A hinged acrylic window needs its free end stiffened, held shut and sensed. One piece does all three.

Datum: middle of the machine's front, at the window's mid-height; y rearward.

- Bonded to the pane's inner face at x 83, behind y 60. M1.6 safety screws at y 72 and 122, z ±55.
- Two pot magnets, diameter 10, 4 N each, with faces at y 135.3, at x 63, z ±48.
- Behind them a wall, y 139.8 to 141, has slots at z ±24, x 50.5 to 69.5, 4 high.
- Through these, press two switch levers, 3.6 wide at x 52.2, z ±24, to y 156.3.
- The window turns about an upright axis at x -90, y 45; nothing may touch the slots on the way.
- Keep the view open between z ±45 ahead of y 110.
- 150 a year, white, in a dry laboratory.

Magnets need steel, so this is 1.52 mm DC01, cut and bent, with only 30 µm of paint to keep the magnet gap small.

Against the pane lies a C, 125 mm high: arms of 15 mm at top and bottom and a web behind y 113, which leaves the view open. Its rear edge turns inward as a flange to x 57 and lands across both magnets.

The tongues are bent out of the flange itself, so magnets and switches share one piece and no bracket has to be aligned. Each is 12 mm wide and reaches 21 mm past the flange. They cannot run straight back. Seen from the hinge, their path leans about 31 degrees at the root and 38 at the tip, so they are slanted 34 degrees and follow the swing through the slots. A notch with relief round both tongues lets them bend without tearing the flange.

The model, in CadQuery:

```python
"""Window carrier. Stiffens the pane's free end. Its flange lands on the magnets, and its tongues reach the interlock switches through the chamber wall."""

import math
import cadquery as cq

SHEET = 1.21
SHEET_HEAVY = 1.52
CLEAR = {1.6: 2}
MAGNET_H = 4.5
WIDTH = 176
HALF = WIDTH / 2
WINDOW_H = 129
PANE_T = 5
CARRIER_FRONT, CARRIER_WEB, CARRIER_H, CARRIER_LEG, CARRIER_R = 62, 113, 125, 15, 8
CARRIER_X = HALF - PANE_T - SHEET_HEAVY
WALL_Y = 141
STRIKER_X = 57
STRIKER_Y = WALL_Y - SHEET - MAGNET_H
TONGUE_Z, TONGUE_W, TONGUE_L, TONGUE_ANGLE = 24, 12, 21, 34  # they slant along the window's swing


def both(size, about=0.0):
    return about - size / 2, about + size / 2


CARRIER_SCREWS = [(y, z) for y in (72, 122) for z in both(CARRIER_H - CARRIER_LEG)]


def window_tongue():
    """The upper of the two tongues that are bent out of the carrier's flange."""
    top, root, tip = TONGUE_Z + SHEET_HEAVY / 2, STRIKER_Y + 2 * SHEET_HEAVY, STRIKER_Y + TONGUE_L
    left, right = STRIKER_X, STRIKER_X + TONGUE_W
    slant = (tip - root) * math.tan(math.radians(TONGUE_ANGLE))
    back, under = STRIKER_Y - SHEET_HEAVY, top - SHEET_HEAVY
    end = top + 3 * SHEET_HEAVY
    bent = (
        cq.Workplane("YZ", origin=(right, 0, 0))
        .polyline([(tip, top), (STRIKER_Y, top), (STRIKER_Y, end), (back, end), (back, under), (tip, under)])
        .close()
        .extrude(-TONGUE_W - 2 * slant)
        .edges("|X")
        .edges(cq.selectors.NearestToPointSelector((right, STRIKER_Y, top)))
        .fillet(SHEET_HEAVY)
        .edges("|X")
        .edges(cq.selectors.NearestToPointSelector((right, back, under)))
        .fillet(2 * SHEET_HEAVY)
    )
    plan = (
        cq.Workplane("XY")
        .polyline([(left, 0), (right, 0), (right, root), (right - slant, tip), (left - slant, tip), (left, root)])
        .close()
        .extrude(CARRIER_H)
        .edges("|Z")
        .edges(">Y")
        .fillet(0.8)
    )
    return bent.intersect(plan)


face, leg = HALF - PANE_T, CARRIER_H / 2 - CARRIER_LEG
inner_y = STRIKER_Y - SHEET_HEAVY
tongue = window_tongue()

carrier = (
    cq.Workplane("XY")
    .polyline([
        (face, CARRIER_FRONT), (face, STRIKER_Y), (STRIKER_X, STRIKER_Y),
        (STRIKER_X, inner_y), (CARRIER_X, inner_y), (CARRIER_X, CARRIER_FRONT),
    ])
    .close()
    .extrude(CARRIER_H / 2, both=True)
    .edges("|Z")
    .edges(cq.selectors.NearestToPointSelector((CARRIER_X, inner_y, 0)))
    .fillet(SHEET_HEAVY)
    .edges("|Z")
    .edges(cq.selectors.NearestToPointSelector((face, STRIKER_Y, 0)))
    .fillet(2 * SHEET_HEAVY)
)

opening = (
    cq.Workplane("YZ", origin=(CARRIER_X, 0, 0))
    .polyline([
        (0, -WINDOW_H / 2), (CARRIER_FRONT, -WINDOW_H / 2), (CARRIER_FRONT, -leg), (CARRIER_WEB, -leg),
        (CARRIER_WEB, leg), (CARRIER_FRONT, leg), (CARRIER_FRONT, WINDOW_H / 2), (0, WINDOW_H / 2),
    ])
    .close()
    .extrude(SHEET_HEAVY)
    .edges("|X")
    .filter(lambda e: abs(e.Center().z) < leg + 1)
    .fillet(CARRIER_R)
)

# the notch that the tongues come out of, with their reliefs
notch_w = STRIKER_X + TONGUE_W + 2
notch = (
    cq.Workplane("XZ", origin=(0, STRIKER_Y, 0))
    .center(notch_w / 2, 0)
    .rect(notch_w, 2 * TONGUE_Z + 5 * SHEET_HEAVY)
    .extrude(SHEET_HEAVY)
    .edges("|Y")
    .fillet(0.8)
)

screw_holes = (
    cq.Workplane("YZ", origin=(CARRIER_X - 1, 0, 0))
    .pushPoints(CARRIER_SCREWS)
    .circle(CLEAR[1.6] / 2)
    .extrude(SHEET_HEAVY + 2)
)

result = (
    carrier.cut(opening)
    .cut(notch)
    .union(tongue)
    .union(tongue.mirror("XY"))
    .cut(screw_holes)
)
```
